Camera gimbals hang under our drone from a pair of round rails, 12 mm in diameter, at 155 mm centres. Design the rail.

Measured from its middle, each rail is held at 55 mm fore and aft, in eyes of 12.1 mm bore that are 30 mm long. An M4 set screw comes up into each eye from below, on its centre. Opposite the screw, a slot for the landing leg, 14.3 mm long, leaves only 0.95 mm of aluminium over the bore. Gimbal clamps, up to 25 mm long, sit between the eyes or directly outside them.

The payload is 3 kg on two rails. A hard landing multiplies that by 15, so allow 220 N on one rail, at worst in the middle between the eyes. The rail must not turn or creep along in flight, and it must slide out for replacement. It lives outdoors. 400 a year.

The clamps fix the outside at 12 mm; wall, length and hold are open. Standard 6061-T6 tube with a 1 mm wall will do. With the supports taken at the screws, 110 mm apart, 220 N in the middle gives 6.1 N m. Over 88 mm³ that is 69 MPa, far below yield, so solid bar would only add mass.

I saw it to 200 mm. The eyes end 70 mm from the middle, which leaves 30 mm outside each for a 25 mm clamp.

A set screw that presses on a thin tube from outside would dent it and hold by friction alone. So I drill a 4.2 mm hole through the lower wall at each eye. The screw passes it and presses on the inside of the upper wall, which lies against the eye. The hole stops the rail from turning and sliding, and the pressure takes up the play. That pressure must stay light, as the eye is only 0.95 mm thick there: at 2 N m an M4 screw presses with about 2.5 kN, which would bulge both walls and jam the rail. Tighten it to 0.3 N m, about 375 N, with medium thread lock. The tube is anodised.

CAD program (build123d, mm):

```python
"""Payload rail. Two set screws pass its lower wall, which locates it, and press on the upper one."""

from build123d import *

LEG_TOP_SPACING = 110
RAIL_HOLE = 4.2
RAIL_D = 12
RAIL_WALL = 1
RAIL_L = 200
RAIL_HOLES = [Pos(side * LEG_TOP_SPACING / 2, 0, -RAIL_D / 2) * Rot(180, 0, 0) for side in (1, -1)]


def tube(d, bore, length):
    with BuildPart() as piece:
        with BuildSketch(Plane.YZ):
            Circle(d / 2)
            Circle(bore / 2, mode=Mode.SUBTRACT)
        extrude(amount=length / 2, both=True)
    return piece.part


with BuildPart() as rail:
    add(tube(RAIL_D, RAIL_D - 2 * RAIL_WALL, RAIL_L))
    with Locations(RAIL_HOLES):
        Hole(RAIL_HOLE / 2, RAIL_D / 2)

result = rail.part
```
